A servo motor hangs on its machine by this piece, which also carries the front bearing and the holding brake. Take the machine's face as datum, rearwards positive.

The machine takes a 40 j6 pilot, 2.5 high, and four M5 screws on a 63 circle at 45°; the flange is 55 square. The motor's housing starts at 7, with a 45.5 bore and M3 threads on a 51 circle, 32.5° each side of the vertical. An O-ring of 43 x 1.5 seals it. The bearing, 10 x 26 x 8, lies from 4.5 to 12.5 and is kept in by a 26 mm bore circlip. Its inner ring and the shaft's circlip must be reached from the front. The brake seats at 16, centred by a 26 mm spigot 1.5 long, with three M3 threads on a 32 circle, one at the top.

Loads are 136 N radial at the bearing, 50 N axial and 3 N m. Splashes must stay out of the housing joint and the brake's screw holes; each brake screw has a copper sealing washer under its head, 5.5 across, 3.2 in the bore and 0.5 thick. Yearly need: 1,200.

The flange is square and all else is round, so a slice of 6061 square bar, turned from both sides and drilled, wastes little work. One 26 mm bore seats the bearing and centres the brake behind it. In front, a shoulder down to 22 stops the outer ring, and a 20 mm recess lets a pressing sleeve and circlip pliers in.

The flange is 7 thick. Housing screws sink 5 into it, so their heads stay below the machine's face with 2 mm of metal under them. The brake's screws sink 6 from the pilot's face, ending 1 mm ahead of the bearing's shoulder. Their holes pass the circlip groove with 0.7 mm of metal, the tightest place here.

The rear spigot is 45.46 across and 9 long. Its groove leaves 1.2 mm for the 1.5 mm cord, a squeeze of 20 %. The brake's screw holes open into the motor inside this ring, so they rely on their copper washers, which lie flat on the counterbores' floors.

The model, in build123d:

```python
"""Front shield."""

import math
from build123d import *

LEAD_IN = 0.3  # chamfer at the mouth of a seat
SPIGOT_PLAY = 0.04  # on the diameter, off the spigot
CLEARANCE = {2: 2.2, 2.5: 2.9, 3: 3.4}  # holes for M2, M2.5 and M3
COUNTERBORE = {2.5: 5, 3: 6}
ORING_DEPTH = 1.2
ORING_WIDTH = 2
ORING_FROM_FACE = 1.5
FLANGE, FLANGE_T, FLANGE_CORNER_D = 55, 7, 74
PILOT_D, PILOT_H = 40, 2.5  # IEC 60072 pilot, 40 j6
MOUNT_PCD, MOUNT_HOLE = 63, 5.8
RECESS_D, RECESS_DEPTH = 20, 4.5
RELIEF_D = 22  # clears the bearing's seal
SCREW_PCD, FRONT_SCREW_ANGLE, FRONT_SCREW_SINK = 51, 32.5, 5  # the angle is from the vertical
BRAKE_PCD, BRAKE_SCREW_SINK = 32, 6  # the counterbores' depth
FRONT_REGISTER_D, FRONT_SPIGOT_L = 45.5, 9
FRONT_BEARING = (10, 26, 8)  # 6000: bore, outside, width
FRONT_BEARING_AT = 4.5
FRONT_SEAT_D = FRONT_BEARING[1] - 0.005  # tolerance K6
BORE_CLIP_GROOVE, BORE_CLIP_SLOT, BORE_CLIP_T = 27.2, 1.3, 1.2  # DIN 472 26 x 1.2
BORE_CLIP_AT = FRONT_BEARING_AT + FRONT_BEARING[2]
BRAKE_AT = FLANGE_T + FRONT_SPIGOT_L


def polar(radius, angle):
    return radius * math.cos(math.radians(angle)), radius * math.sin(math.radians(angle))


def four_holes(circle, angle):
    """Four places on a circle, the angle each side of the vertical."""
    return [polar(circle / 2, middle + side * angle) for middle in (90, 270) for side in (-1, 1)]


def three_holes(circle, first):
    return [polar(circle / 2, first + 120 * k) for k in range(3)]


MOUNT_HOLES = four_holes(MOUNT_PCD, 45)
FRONT_SCREWS = four_holes(SCREW_PCD, FRONT_SCREW_ANGLE)
BRAKE_SCREWS = three_holes(BRAKE_PCD, 90)


def chamfered(corners):
    """The points (diameter, z) of a turned outline; a third number breaks that corner."""
    points = []
    for k, (d, z, *size) in enumerate(corners):
        if not size:
            points.append((d, z))
            continue
        for other in (corners[k - 1], corners[(k + 1) % len(corners)]):
            share = size[0] / math.hypot((other[0] - d) / 2, other[1] - z)
            points.append((d + (other[0] - d) * share, z + (other[1] - z) * share))
    return points


def half_section(corners):
    """A turned outline as a face, to be revolved about z."""
    return Face(Wire.make_polygon([(d / 2, 0, z) for d, z in chamfered(corners)]))


def ring_section(outside, bore, start, end, edge=0):
    size = (edge,) if edge else ()
    return half_section([(bore, start, *size), (outside, start, *size), (outside, end, *size), (bore, end, *size)])


def facing_front(z):
    """A plane at z that looks toward the shaft end, with y up."""
    return Plane((0, 0, z), x_dir=(-1, 0, 0), z_dir=(0, 0, -1))


FRONT_SPIGOT_D = FRONT_REGISTER_D - SPIGOT_PLAY
FRONT_GROOVE_D = FRONT_REGISTER_D - 2 * ORING_DEPTH
FRONT_GROOVE_AT = FLANGE_T + ORING_FROM_FACE
FRONT_SHIELD_BORE = [(RECESS_D, -PILOT_H, LEAD_IN), (RECESS_D, RECESS_DEPTH - PILOT_H), (RELIEF_D, RECESS_DEPTH - PILOT_H), (RELIEF_D, FRONT_BEARING_AT),
                     (FRONT_SEAT_D, FRONT_BEARING_AT), (FRONT_SEAT_D, BRAKE_AT, LEAD_IN)]

with BuildPart() as shield:
    revolve(half_section([*FRONT_SHIELD_BORE, (FRONT_SPIGOT_D, BRAKE_AT, 0.5), (FRONT_SPIGOT_D, FLANGE_T), (FLANGE_CORNER_D, FLANGE_T, LEAD_IN),
                          (FLANGE_CORNER_D, 0, LEAD_IN), (PILOT_D, 0), (PILOT_D, -PILOT_H, LEAD_IN)]), Axis.Z)
    Box(FLANGE, FLANGE, 2 * FLANGE, mode=Mode.INTERSECT)
    revolve(ring_section(FRONT_REGISTER_D, FRONT_GROOVE_D, FRONT_GROOVE_AT, FRONT_GROOVE_AT + ORING_WIDTH), Axis.Z, mode=Mode.SUBTRACT)
    revolve(ring_section(BORE_CLIP_GROOVE, RELIEF_D, BORE_CLIP_AT - BORE_CLIP_SLOT + BORE_CLIP_T, BORE_CLIP_AT + BORE_CLIP_T), Axis.Z, mode=Mode.SUBTRACT)
    with Locations(facing_front(0)):
        with Locations(*MOUNT_HOLES):
            Hole(MOUNT_HOLE / 2, FLANGE_T)
        with Locations(*FRONT_SCREWS):
            CounterBoreHole(CLEARANCE[3] / 2, COUNTERBORE[3] / 2, FRONT_SCREW_SINK, FLANGE_T)
    with Locations(facing_front(-PILOT_H)):
        with Locations(*BRAKE_SCREWS):
            CounterBoreHole(CLEARANCE[3] / 2, COUNTERBORE[3] / 2, BRAKE_SCREW_SINK, PILOT_H + BRAKE_AT)

result = shield.part
```
